We need 200,000 a year of the top, left wall and rear of a plug-in power supply's case, 86.4 x 38.1 x 190.5 mm, sizes from its left face, the front of the inlet's wall and its bottom (x right, y back, z up); left of x 53.3 a 1 mm front wall stands 6.8 further forward, before the fan; 5.2 l/s of air enters at the rear, above a board at z 9.6. It must lift off, held by M3 screws with thin countersunk heads, 5.5 mm across and 0.55 high, at x/y 48.5/-1.7, 81/5.2, 81/85, 81/185.2 and y/z 1.5/7, 184/21, and behind three floor hooks, 22 long, 4.8 high and 1 thick, at y 66, 115 and 164. A 40 mm fan rises through the roof from x 4, back to y 22.2; a 4 mm bay key enters 6 deep at x 51; two earthing springs, 4.4 wide at x 14.7 and 32.9, straddle a web from y 30.8 to 39.3; and the inlet's wall ends at z 33.5.

The cover carries little, so 0.8 mm galvanised steel is enough, folded in a progressive die. Countersinks take the screw heads flush, since the case slides in a bay.

Screws along the lower left would reach in under the board. Three tabs do that work: they are joggled inward to pass 0.2 mm behind the hooks, and their ends toe in by 0.3 to find the way.

The rear wall stops at z 11.2, clear of the board, and has 56 square holes of 4.6 mm at a pitch of 5.6. They give 11.7 cm² of opening, so the air enters at 4.4 m/s, and a finger can't. A front lip closes the gap above the inlet's wall. The fan's opening leaves 0.4 to 0.6 mm at its sides. Slots ahead of and behind the web let the springs' ends go under the roof, and a notch 5.2 wide and 7.5 deep passes the key.

The part in CadQuery (millimetres):

```python
"""Cover."""

import cadquery as cq

WIDTH, HEIGHT, LENGTH = 86.4, 38.1, 190.5
BASE_T, SHEET = 1.0, 0.8  # base and cover. Their inner bend radii equal the thickness
WALL_T = 1.0
NOSE_Y, STEP_X = -6.8, 53.3  # the fan face stands ahead of the inlet face
MID_Z = 18.5  # above this the rear wall runs out to the right face
INNER_X, ROOF_Z, REAR_Y = WIDTH - BASE_T, HEIGHT - SHEET, LENGTH - SHEET
LIP_Z = 7
SEAM_Z = 33.5  # where the cover's lip meets the inlet face
COVER_SCREWS = [(81, 5.2), (81, 85), (81, 185.2)]
SIDE_SCREW, REAR_SCREW = (1.5, 7), (184, 21)  # y, z in the left wall
NOSE_SCREW = (48.5, -1.7)  # x, y on top
HOOKS_Y = (66, 115, 164)
HOOK_L = 22
HOOK_Z = 4.8
SEAM_PLAY, TOE_L, TOE_IN = 0.2, 1.3, 0.3  # the tabs' play behind the hooks; their ends toe in to find them
HEAD_D = 5.5
HEAD_SINK = 0.55
KEY_X, KEY_W, KEY_Y, KEY_DEPTH, KEY_LOBE = 51, 5.2, 183, 2, 1.3  # key notch
FIELD, FIELD_DEPTH = (3, 75.4, 67, 165.5), 0.3  # label field
VENT, VENT_PITCH, VENT_GRID, VENT_Z, GRILLE_Z = 4.6, 5.6, (14, 4), 23.6, 11.2  # rear grille
FAN = 40
FAN_DEPTH = 28
FAN_X = 24
FAN_Y = NOSE_Y + WALL_T
FAN_CUT = (FAN_X - FAN / 2 - 0.4, FAN_X + FAN / 2 + 0.6, FAN_Y + FAN_DEPTH + 1)  # the roof's opening for the fan
FINGERS_X = (14.7, 32.9)
FINGER_W = 4.4
WEB_Y = (30.8, 39.3)
FINGER_SLOTS = (1.2, 2.5)
BOARD_Z = 8
BOARD_T = 1.6
BOARD_TOP = BOARD_Z + BOARD_T


def block(x, y, z):
    """A box between limits."""
    return cq.Workplane().box(x[1] - x[0], y[1] - y[0], z[1] - z[0], centered=False).translate((x[0], y[0], z[0]))


def across(x):
    """Sketch plane for y, z."""
    return cq.Workplane("YZ", origin=(x, 0, 0))


def facing(y):
    """Sketch plane for x, z; it looks toward -y."""
    return cq.Workplane("XZ", origin=(0, y, 0))


def rounded(width, height, radius):
    """A rectangle with round corners."""
    return cq.Sketch().rect(width, height).vertices().fillet(radius)


def folded(plane, middle, width, thick):
    """A bent strip from its middle line."""
    points = [cq.Vector(*p) for p in middle]
    runs = [(b - a).normalized() for a, b in zip(points, points[1:])]
    normals = [cq.Vector(-run.y, run.x) for run in runs]
    miters = [
        (m + n) * (thick / 2 / (1 + m.dot(n)))
        for m, n in zip(normals[:1] + normals, normals + normals[-1:])
    ]
    left = [p + m for p, m in zip(points, miters)]
    right = [p - m for p, m in zip(points, miters)]
    strip = plane.polyline([(p.x, p.y) for p in left + right[::-1]]).close().extrude(width)
    for i in range(1, len(points) - 1):
        inner, outer = left[i], right[i]
        if runs[i - 1].cross(runs[i]).z < 0:
            inner, outer = outer, inner
        for corner, radius in ((inner, thick), (outer, 2 * thick)):
            at = plane.plane.toWorldCoords((corner.x, corner.y, width / 2))
            strip = strip.edges(cq.selectors.NearestToPointSelector(at.toTuple())).fillet(radius)
    return strip


half, bend, edge = SHEET / 2, 2 * SHEET, INNER_X + 0.1
cover = (
    folded(facing(LENGTH - bend - half), [(half, 0), (half, HEIGHT - half), (edge, HEIGHT - half)], LENGTH - bend - half - FAN_Y, SHEET)
    .cut(block(FAN_CUT[:2], (FAN_Y, FAN_CUT[2]), (ROOF_Z, HEIGHT)))
    .cut(block((STEP_X - 0.3, WIDTH), (FAN_Y, bend + half), (ROOF_Z, HEIGHT)))
)

# tabs that are joggled in behind the hooks of the base
inside, end = BASE_T + SEAM_PLAY + half, 2 * BASE_T + 0.1
joggle = [(half, BOARD_TOP), (half, LIP_Z), (inside, HOOK_Z + 0.4), (inside, end + TOE_L), (inside + TOE_IN, end)]
for y in HOOKS_Y:
    cover = cover.cut(block((0, SHEET), (y - HOOK_L / 2 - 0.5, y + HOOK_L / 2 + 0.5), (0, BOARD_Z)))
    cover = cover.union(folded(facing(y + HOOK_L / 2 - 0.7), joggle, HOOK_L - 1.4, SHEET))

# lip over the inlet, and rear grille
lip = folded(across(STEP_X + 0.9), [(half, SEAM_Z + 0.1), (half, HEIGHT - half), (4, HEIGHT - half)], WIDTH - 2 * BASE_T - STEP_X - 1, SHEET)
rear = folded(
    across(bend + half),
    [(REAR_Y - 3, HEIGHT - half), (LENGTH - half, HEIGHT - half), (LENGTH - half, GRILLE_Z)],
    WIDTH - 2 * BASE_T - bend - half - 0.1,
    SHEET,
)
vents = (
    facing(LENGTH)
    .center(WIDTH / 2, VENT_Z)
    .rarray(VENT_PITCH, VENT_PITCH, *VENT_GRID)
    .placeSketch(rounded(VENT, VENT, 0.5))
    .extrude(SHEET)
)
cover = (
    cover.union(lip)
    .union(rear)
    .union(block((INNER_X - 2, WIDTH), (REAR_Y, LENGTH), (MID_Z, ROOF_Z - bend)))
    .cut(vents)
)

top = cq.Workplane("XY", origin=(0, 0, HEIGHT))
key = top.pushPoints([(KEY_X, LENGTH)]).placeSketch(rounded(KEY_W, 2 * (LENGTH - KEY_Y), 1.5)).extrude(-KEY_DEPTH)
lobe = top.pushPoints([(KEY_X - KEY_W / 2, KEY_Y + KEY_LOBE + 0.2)]).circle(KEY_LOBE).extrude(-KEY_DEPTH)
cover = cover.cut(key).cut(lobe)
for y, slot, side in zip(WEB_Y, FINGER_SLOTS, (-1, 1)):
    slots = top.pushPoints([(x, y + side * slot / 2) for x in FINGERS_X]).rect(FINGER_W + 0.6, slot).extrude(-KEY_DEPTH)
    cover = cover.cut(slots)

# label field
field = (
    cq.Workplane()
    .pushPoints([(sum(FIELD[:2]) / 2, sum(FIELD[2:]) / 2)])
    .placeSketch(rounded(FIELD[1] - FIELD[0], FIELD[3] - FIELD[2], 1))
    .extrude(-FIELD_DEPTH, taper=45)
)
cover = cover.union(field.translate((0, 0, ROOF_Z))).cut(field.translate((0, 0, HEIGHT)))

cover = (
    cover.copyWorkplane(top)
    .pushPoints(COVER_SCREWS + [NOSE_SCREW])
    .cskHole(HEAD_D - 2 * HEAD_SINK, HEAD_D, 90, depth=SHEET)
    .copyWorkplane(cq.Workplane("ZY"))
    .pushPoints([(z, y) for y, z in (SIDE_SCREW, REAR_SCREW)])
    .cskHole(HEAD_D - 2 * HEAD_SINK, HEAD_D, 90, depth=SHEET)
)

result = cover
```
